- Forms the closed electrical circuit of an induction motor's rotor.
- Core: 110 long, 94.3 outside, with 28 closed slots of 68 mm² each, twisted by 10° end to end. The slots lie between radii of 26.3 and 46.5.
- All bars must be joined at both ends of the core. In this four-pole rotor the joining metal carries 2.25 times a bar's current.
- Stator end turns and their insulation surround the space beyond the core, from a radius of 48.5 outward.
- The shaft there is up to 35 in diameter.
- Full-load slip: 5 % at most.
- The finished rotor runs at 1,750 rpm and is balanced in two planes, by weights added at its ends.
- 2,000 a year.

Bars in closed, twisted slots cannot be pushed in, so the cage is die cast through the core, bars and end rings in one shot. A380 fills long thin slots well. It conducts less than half as well as pure aluminium, so the rings are made generous; slip is estimated at 3.3 %, still to be tested.

Each ring runs from 42 to 93.6 mm in diameter and stands 16 mm high. That leaves 1.7 mm to the stator's insulation and 3.5 mm to the shaft. Its section of about 280 mm² is 4.1 times a bar's for 2.25 times the current, so the rings run cooler than the bars.

A groove 9.5 mm deep in each end face takes the balance weights. It also leaves walls of about 6 mm all round, which solidify together. The groove's sides have draft for the die.

The model, in CadQuery:

```python
"""Rotor cage."""

from math import cos, pi, sin
import cadquery as cq

CORE_L = 110
STATOR_BORE = 95
AIR_GAP = 0.35
BARS, BAR_R, BAR_FOOT, BRIDGE, SKEW, RING_IN, RING_OUT, RING_T, RING_WALL = 28, 2.6, 27, 0.6, 10, 21, 46.8, 16, 6.5


def rotor_bars():
    """Drop-shaped, between teeth of even width."""
    head, lean = STATOR_BORE / 2 - AIR_GAP - BRIDGE - BAR_R, pi / BARS
    foot_r = BAR_R - (head - BAR_FOOT) * sin(lean)
    head_x, head_y = head - BAR_R * sin(lean), BAR_R * cos(lean)
    foot_x, foot_y = BAR_FOOT - foot_r * sin(lean), foot_r * cos(lean)
    bar = (
        cq.Workplane("XY")
        .moveTo(foot_x, -foot_y)
        .lineTo(head_x, -head_y)
        .threePointArc((head + BAR_R, 0), (head_x, head_y))
        .lineTo(foot_x, foot_y)
        .threePointArc((BAR_FOOT - foot_r, 0), (foot_x, -foot_y))
        .close()
        .twistExtrude(CORE_L, SKEW)
    )
    return cq.Workplane("XY").polarArray(0, 0, 360, BARS).eachpoint(bar.val())


END_RING = [(RING_IN, 0), (RING_OUT, 0), (RING_OUT - 0.5, RING_T), (RING_OUT - RING_WALL + 0.5, RING_T), (RING_OUT - RING_WALL, RING_WALL),  # its groove takes the balance weights
            (RING_IN + RING_WALL, RING_WALL), (RING_IN + RING_WALL - 0.5, RING_T), (RING_IN + 0.5, RING_T)]

end_ring = (
    cq.Workplane("XZ")
    .polyline(END_RING)
    .close()
    .revolve(360, (0, 0, 0), (0, 1, 0))
    .faces("|Z").faces(">Z[1]").edges().fillet(1)  # the groove's floor
    .faces(">Z").edges().fillet(1.5)
)

cage = (
    end_ring.mirror("XY")
    .union(end_ring.translate((0, 0, CORE_L)))
    .union(rotor_bars())
)

result = cage
```
